- Carries a drive gear at its inner end and drives a pool cleaner's right wheel at its outer end.
- Datum: the end face of the gear's hub; distances run outward.
- Gear: a hexagon socket, 10.44 mm across flats at the mouth, 10.1 mm at its floor, 14.9 mm deep. The shaft must carry this gear without play.
- Bush: bore 13.0 mm at 2.2 mm, narrowing evenly to 12.2 mm at 44.9 mm. It is slid on over the outer end after the shaft is in place.
- Wheel: internal ring of 150 teeth, module 1, from 53.4 to 72.9 mm, its axis 70.5 mm from the shaft's. It must turn 16.7 times slower than the shaft.
- Torque 0.12 N m running. With the wheel jammed, 0.95 N m, which is about 220 N on the teeth.
- Runs wet, with grit, at about 210 rpm.
- 60,000 a year.

A ratio of 16.7 to a 150-tooth ring means nine teeth, so the pinion is small and its root decides the material. The root is 7 mm across with a 3.8 mm core. The tooth force acts 11 mm further out, so a jammed wheel gives 223 × 11.25/30 = 84 MPa. Acetal yields below that; PBT with 30 % glass holds it and hardly swells in water.

The pinion's tips measure 11.4 mm, so the bush passes over them. Two journals, 12.8 mm inside and 12 mm outside, match the two ends of the bush's tapered bore with 0.2 mm of play. A 15 mm collar next to the gear takes end thrust against the bush.

The plug is a hexagon with the socket's own taper, 0.06 mm oversize, and is pressed in up to the collar. That leaves the gear no play.

Cores from both ends keep the walls moderate and leave a solid web between them. The mould parts along the shaft, with one slide for the pinion and one for the plug's bore.

The part in CadQuery (millimetres):

```python
"""Right shaft."""

import math
import cadquery as cq

DRAFT = 0.65
WALL = 3
WHEEL_MODULE = 1
SHAFT_Z = 9
SHAFT_SHIFT = 0.3
GEAR_X = 32
DRIVE_HUB_END = 60.6
HALF_SHAFT_D, HEX_AF, JOURNAL_X, BALL_X, PINION_X, PINION_END = 12, 10, 93, GEAR_X + 6, 108, 124.5
COLLAR_D = 15
COLLAR_W = 1.9
INNER_JOURNAL_D = 12.8
BALL_ROOM = 4.7
PLUG_L = 14
PLUG_BORE_END = 29


def lean(depth, angle=DRAFT):
    return abs(depth) * math.tan(math.radians(angle))


def polar(r, angle):
    return r * math.cos(math.radians(angle)), r * math.sin(math.radians(angle))


def hexagon(across_flats):
    return [polar(across_flats / math.sqrt(3), 60 * k) for k in range(6)]


def peg(d, start, end):
    """A round of diameter d at start, narrowing by the draft toward end."""
    length = abs(end - start)
    direction = cq.Vector(0, 0, 1 if end > start else -1)
    return cq.Workplane(obj=cq.Solid.makeCone(d / 2, d / 2 - lean(length), length, cq.Vector(0, 0, start), direction))


def teeth_outline(z, module, teeth, shift=0, inset=0, addendum=0.9, dedendum=1.25, thinner=0.1):
    """Involute teeth with round roots, the first on +x."""
    pressure, pitch = math.radians(20), module * teeth / 2
    base = pitch * math.cos(pressure)
    tip, root = pitch + module * (addendum + shift) - inset, pitch - module * (dedendum - shift) - inset
    thick = module * (math.pi / 2 + 2 * shift * math.tan(pressure)) - thinner - 2 * inset / math.cos(pressure)
    foot = max(base, root + 0.3 * module)
    middle = (foot + tip) / 2

    def half(r):
        roll = math.acos(min(base / r, 1))
        return math.degrees(thick / 2 / pitch + math.tan(pressure) - pressure - math.tan(roll) + roll)

    step = 360 / teeth
    ring = cq.Workplane("XY", origin=(0, 0, z)).moveTo(*polar(foot, -half(foot)))
    for k in range(teeth):
        turn = k * step
        ring = (
            ring.threePointArc(polar(middle, turn - half(middle)), polar(tip, turn - half(tip)))
            .lineTo(*polar(tip, turn + half(tip)))
            .threePointArc(polar(middle, turn + half(middle)), polar(foot, turn + half(foot)))
            .threePointArc(polar(root, turn + step / 2), polar(foot, turn + step - half(foot)))
        )
    return ring.close().val()


def gear(module, teeth, start, end, draft=0.6, inset=0, **form):
    """A toothed solid along z, full size at start."""
    low = teeth_outline(start, module, teeth, inset=inset, **form)
    high = teeth_outline(end, module, teeth, inset=inset + lean(end - start, draft), **form)
    return cq.Workplane(obj=cq.Solid.makeLoft([low, high], True))


def half_shaft(origin, inner):
    """A half-shaft along z, with z = 0 at the distance origin from the body's middle: the section of its inner end, then journal and pinion."""
    r = HALF_SHAFT_D / 2
    journal, pinion, end = (x - origin for x in (JOURNAL_X, PINION_X, PINION_END))
    return (
        cq.Workplane("XZ")
        .polyline([*inner, (r, pinion - 0.2), (r - 0.2, pinion), (0, pinion)])
        .close()
        .revolve(360, (0, 0), (0, 1))
        .union(gear(WHEEL_MODULE, SHAFT_Z, pinion, end, shift=SHAFT_SHIFT, addendum=0.8, dedendum=1.4, inset=-0.08))
        .cut(peg(4.2, end, journal - 0.5))
    )


def collar(start, d):
    """The section of a thrust collar on a half-shaft that goes on with the diameter d."""
    return [(HALF_SHAFT_D / 2, start), (COLLAR_D / 2, start + 0.1), (COLLAR_D / 2, start + COLLAR_W - 0.1), (d / 2, start + COLLAR_W)]


def make_right_shaft():
    """From the end of the drive gear's hub, which is pressed on to its hexagon as far as the collar"""
    mouth = HEX_AF + 0.16 + 2 * lean(DRIVE_HUB_END - BALL_X - BALL_ROOM - WALL)
    inner = [(0, 0), (HALF_SHAFT_D / 2 + 1, 0), *collar(0, INNER_JOURNAL_D)[1:], (INNER_JOURNAL_D / 2 - 0.08, 10.5), (HALF_SHAFT_D / 2, 11.5)]
    plug = cq.Workplane("XY").polyline(hexagon(mouth)).close().extrude(1 - PLUG_L, taper=DRAFT)
    tip = (
        cq.Workplane("XY", origin=(0, 0, 1 - PLUG_L))
        .polyline(hexagon(mouth - 2 * lean(PLUG_L - 1)))
        .close()
        .extrude(-1, taper=30)
    )
    return half_shaft(DRIVE_HUB_END, inner).union(plug).union(tip).cut(peg(5.8, -PLUG_L, PLUG_BORE_END))


result = make_right_shaft()
```
